A 1,300 mm wide benchtop robot has its emergency stop and keypad on a strip along its front; the start and reset buttons sit in the deck behind. Design the strip's body. Datum: the base's front plane, x from the middle, z from the base's underside.

- Behind: brackets with M5 holes at x −611, −371, 136 and 611, z 30 and 54.
- Emergency stop at x 596: hole 22.3 mm, 42 mm deep behind the panel, struck with 200 N.
- Self-adhesive keypad, 156 x 51 mm, at x −520, with its lead at the back.
- Both controls face up and forward at 45 degrees.
- Leads enter the base at x −300 and 520, z 68.
- Earth point M4: x 420, z 54.
- Top level with the deck at z 118; at most 75 mm forward.
- Ends closed by 2 mm plates.
- 120 a year.

A strip of one section over its whole length suits an extrusion: one die gives slope, skins and screw ports. I use 6063-T6, sawn to 1,296 mm so that two 2 mm end plates make up 1,300.

The hollow section is 62 mm deep and 112 mm high. Its 45 degree face is 57 mm wide, which takes the 51 mm keypad with about 3 mm to spare on each side. The skin is 2.5 mm thick and the back 3 mm.

Three millimetres is thin for M5, so two ribs along the back give the bracket screws 8 mm of thread, ten turns. Six ports in the section are tapped M4 at each end for the plates. The only other work is drilling: 22.3 mm for the stop, 20 mm for the keypad's lead, two 11 mm lead holes in the back, and the earth thread in the upper rib.

The model, in CadQuery:

```python
"""Console. The base's front plane lies at y = -251, and forward is -y; x and z are as in the brief."""

import cadquery as cq


def pm(half, middle=0):
    return (middle - half, middle + half)


def grid(first, second):
    return [(a, b) for a in first for b in second]


PLATE = 2
PORT_MOUTH = 0.55
BASE_W, BASE_H, BASE_FRONT = 1300, 118, -251
WALL_T = 20
WALLS = ((-BASE_W / 2, 1), (-410, 1), (97, 1), (BASE_W / 2, -1))  # slotted face and inward way
ANGLE_HOLE = 19
ANGLE_PITCH = 24
ANGLE_Z = 42
ANGLE_SCREWS_Z, RIB = pm(ANGLE_PITCH / 2, ANGLE_Z), 8  # ribs in the profiles give these screws their thread
CONSOLE = [(BASE_FRONT, 6), (BASE_FRONT, BASE_H), (-273, BASE_H), (-313, 78), (-313, 40), (-299, 40), (-299, 6)]
CONSOLE_PORTS = [(-268, 112), (-257, 83), (-257, 42), (-307, 75), (-307, 46), (-293, 12)]
CONSOLE_L, CONSOLE_SKIN, CONSOLE_WEB = BASE_W - 2 * PLATE, 2.5, 3
SLOPE = cq.Plane(origin=(0, -293, 98), xDir=(1, 0, 0), normal=(0, -1, 1))
STOP_X, KEYPAD_X = 596, -520
CONSOLE_WIRES_X, CONSOLE_WIRES_Z, GROMMET_HOLE = (-300, 520), 68, 11
EARTH = (420, ANGLE_SCREWS_Z[1])  # anodising insulates: at each earth point the thread is masked, and a serrated washer cuts through under the tag


def screw_port(centre, d, toward, length):
    """A screw port along the profile, with its mouth toward that angle."""
    bore = cq.Workplane("YZ").center(*centre).circle(d / 2).extrude(CONSOLE_L / 2, both=True)
    mouth = (
        cq.Workplane("YZ")
        .center(*centre)
        .transformed(rotate=(0, 0, toward))
        .center(length / 2, 0)
        .rect(length, PORT_MOUTH * d)
        .extrude(CONSOLE_L / 2, both=True)
    )
    return bore.union(mouth)


def drill(plane, spots, d, depth):
    """Round holes from the plane, to that depth along its normal."""
    return cq.Workplane(plane).pushPoints(spots).circle(d / 2).extrude(depth)


# The hollow of the profile, around its web, port bosses and ribs
web = (
    cq.Workplane("YZ")
    .center(BASE_FRONT - CONSOLE_WEB / 2, BASE_H / 2)
    .rect(CONSOLE_WEB, BASE_H)
    .extrude(CONSOLE_L / 2, both=True)
)
bosses = (
    cq.Workplane("YZ")
    .pushPoints(CONSOLE_PORTS)
    .rect(8, 8)
    .extrude(CONSOLE_L / 2, both=True)
    .edges("|X")
    .fillet(0.5)
)
ribs = (
    cq.Workplane("YZ")
    .pushPoints([(BASE_FRONT, z) for z in ANGLE_SCREWS_Z])
    .rect(2 * RIB, RIB)
    .extrude(CONSOLE_L / 2, both=True)
    .edges("|X")
    .fillet(0.5)
)
hollow = (
    cq.Workplane("YZ")
    .polyline(CONSOLE)
    .close()
    .offset2D(-CONSOLE_SKIN, "intersection")
    .extrude(CONSOLE_L / 2, both=True)
    .cut(web)
    .cut(bosses)
    .cut(ribs)
)
for port, toward in zip(CONSOLE_PORTS, (-90, 180, 180, 0, 90, 90)):
    hollow = hollow.union(screw_port(port, 3.3, toward, 5))

console = cq.Workplane("YZ").polyline(CONSOLE).close().extrude(CONSOLE_L / 2, both=True).cut(hollow)

# M4 threads in the ports at both ends
right_end = cq.Plane.named("YZ", origin=(CONSOLE_L / 2, 0, 0))
left_end = cq.Plane.named("YZ", origin=(-CONSOLE_L / 2, 0, 0))
console = console.cut(drill(right_end, CONSOLE_PORTS, 4, -12)).cut(drill(left_end, CONSOLE_PORTS, 4, 12))

# Holes from the base's front plane
back = cq.Plane.named("XZ", origin=(0, BASE_FRONT, 0))
angles = grid([x + way * (WALL_T + ANGLE_HOLE) for x, way in WALLS], ANGLE_SCREWS_Z)
console = (
    console.cut(drill(back, angles, 5, RIB))
    .cut(drill(back, [EARTH], 4, RIB))
    .cut(drill(back, grid(CONSOLE_WIRES_X, (CONSOLE_WIRES_Z,)), GROMMET_HOLE, CONSOLE_WEB))
)

console = console.cut(drill(SLOPE, [(STOP_X, 0)], 22.3, -CONSOLE_SKIN))  # 22 mm panel hole
console = console.cut(drill(SLOPE, [(KEYPAD_X, 0)], 20, -CONSOLE_SKIN))

result = console
```
